Inside the rover's body a power board sits on the deck, below the batteries' leads. Please cover it, so that a dropped spanner or a loose lug can't short it.

Datum: the board's centre, on the deck. The board lies in a tray 249 mm wide and 150 mm long, with 22 mm lips along its front and rear edges. Cables leave over both lips and loop up to 81 mm above the deck. The deck has M4 threads 139 mm to either side and 55 mm ahead and behind.

Two fans stir the air in the body, and the board needs some of it. The cover carries no load beyond a resting hand. It comes off for every fault search, with the cables still plugged in. Just one is needed, so don't spend money on it.

The cables decide the shape. They leave at the front and rear, so the cover is a hat section with a slotted flap folded down at each end: it lifts straight off without unplugging anything. The tray's lips close the lowest 22 mm of each end. A plain hat would leave a gap 250 mm wide and 68 mm high above them, and a spanner or lug could slip in from the front or rear, so each flap reaches to 1 mm above the lip.

The slots stand where the cables cross. They are open at the foot and end 84 mm above the deck, 3 mm over the highest cable. Eight cables and bundles cross in front and ten behind, some too close together for a slot each, so neighbours share: there are six slots in front and seven behind, 10 to 20 mm wide, about 4 mm more than what lies side by side in them. Below the highest cables a slot stays open for over 50 mm, enough for a lug on edge. So a sheet of 1 mm rubber, 248 mm wide and 65 mm high, is glued inside each flap and slit upward from its foot wherever a cable passes: it closes under the cable and keeps it off the metal's edges. It also narrows the 5 mm between the flap and each side wall to 1 mm. Thicker rubber would grip the cables too hard as the cover goes on.

The air passes through the side walls, where neither cables nor rubber are in its way: each has 78 holes of 5 mm, 15 cm² in all, too small for a lug.

Inside it is 250 mm wide, which just passes over the 249 mm tray, and 90 mm high, 9 mm above the highest cable loop. It is 150 mm long, like the tray. A 22 mm foot on each side takes two M4 screws, driven from above in the open.

It is one piece of 2 mm 5052, laser-cut and folded six times, with 2 mm inside radii. That alloy bends without cracking, and the sheet is stiff enough for a hand across the 250 mm span. There are no welds and no separate end plates, which keeps a single cover cheap.

The model, in FreeCAD:

```python
"""Electronics cover."""

import FreeCAD as App
import Part
from FreeCAD import Vector
import math

EBOX_W = 250
EBOX_L = 150
EBOX_H = 90
EBOX_T = 2
EBOX_FOOT = 22
EBOX_LIP = 22  # of the tray
EBOX_FLAP_W = 240
EBOX_SLOT_TOP = 84
EBOX_SLOTS = {1: ((-94, 10), (-74, 10), (0, 20), (54, 10), (74, 10), (94, 10)),
              -1: ((-90, 10), (-70, 10), (-26, 12), (0, 12), (36, 16), (68, 16), (101, 16))}  # front and rear: middle and width, where the cables cross
AIR_HOLE = 5
CLEAR = {3: 3.4, 4: 4.5, 5: 5.5, 6: 6.6, 8: 9, 12: 13}
Y = Vector(0, 1, 0)
BOTH = (-1, 1)


def fold(line, t, y0, y1):
    """Folded sheet: its middle line (x, z) with square bends, thickness (also the inside bend radius) and span along y."""
    points = [Vector(x, y0, z) for x, z in line]
    runs = [(b - a).normalize() for a, b in zip(points, points[1:])]
    sides, starts, ends = [], [], []
    for side in BOTH:
        shifts = [Vector(-d.z, 0, d.x) * (side * t / 2) for d in runs]
        start = points[0] + shifts[0]
        starts.append(start)
        edges = []
        for i in range(1, len(runs)):
            d1, d2 = runs[i - 1], runs[i]
            turn = d1.x * d2.z - d1.z * d2.x  # 1 to the left, -1 to the right
            radius = 1.5 * t - turn * side * t / 2
            corner = points[i] + shifts[i - 1] + shifts[i]
            a, b = corner - d1 * radius, corner + d2 * radius
            middle = corner + (d2 - d1) * (radius * (1 - math.sqrt(0.5)))
            edges += [Part.LineSegment(start, a).toShape(), Part.Arc(a, middle, b).toShape()]
            start = b
        end = points[-1] + shifts[-1]
        edges.append(Part.LineSegment(start, end).toShape())
        ends.append(end)
        sides.append(edges)
    outline = sides[0] + [Part.LineSegment(*ends).toShape()] + sides[1][::-1] + [Part.LineSegment(*starts[::-1]).toShape()]
    section = Part.Face(Part.Wire(outline))
    return section.extrude(Y * (y1 - y0))


def hat(inside, height, foot, t):
    half = [(inside / 2 + t / 2, height + t / 2), (inside / 2 + t / 2, t / 2), (inside / 2 + foot, t / 2)]
    return [(-x, z) for x, z in half[::-1]] + half


EBOX_SCREWS = [(a * (EBOX_W / 2 + EBOX_FOOT - 8), b * (EBOX_L / 2 - 20)) for a in BOTH for b in BOTH]
FLAP_Y, FLAP_FOOT, TOP_Z = (EBOX_L - EBOX_T) / 2, EBOX_LIP + 1, EBOX_H + EBOX_T / 2

# both flaps and the top between them
flaps = fold([(-FLAP_Y, FLAP_FOOT), (-FLAP_Y, TOP_Z), (FLAP_Y, TOP_Z), (FLAP_Y, FLAP_FOOT)], EBOX_T, -EBOX_FLAP_W / 2, EBOX_FLAP_W / 2)

cover = fold(hat(EBOX_W, EBOX_H, EBOX_FOOT, EBOX_T), EBOX_T, -EBOX_L / 2, EBOX_L / 2)
for end in BOTH:  # room for the flaps' bends, and a relief at each corner
    width = EBOX_FLAP_W + 2 * EBOX_T
    cover = cover.cut(Part.makeBox(width, 6 * EBOX_T, 4 * EBOX_T,
                                   Vector(-width / 2, end * EBOX_L / 2 - 3 * EBOX_T, EBOX_H - 2 * EBOX_T)))
cover = cover.fuse(flaps.rotated(Vector(0, 0, 0), Vector(0, 0, 1), 90)).removeSplitter()

cuts = []
for end, slots in EBOX_SLOTS.items():
    for x, width in slots:  # open at the foot; 1 mm rubber is glued behind them
        cuts.append(Part.makeBox(width, 4 * EBOX_T, 2 * EBOX_SLOT_TOP,
                                 Vector(x - width / 2, end * EBOX_L / 2 - 2 * EBOX_T, -EBOX_SLOT_TOP)))
for i in range(13):  # air, through both side walls
    for j in range(6):
        cuts.append(Part.makeCylinder(AIR_HOLE / 2, 2 * EBOX_W, Vector(-EBOX_W, -60 + 10 * i, 25 + 10 * j), Vector(1, 0, 0)))
for x, y in EBOX_SCREWS:
    cuts.append(Part.makeCylinder(CLEAR[4] / 2, 3 * EBOX_T, Vector(x, y, -EBOX_T)))

result = cover.cut(cuts).removeSplitter()
Part.show(result)
```
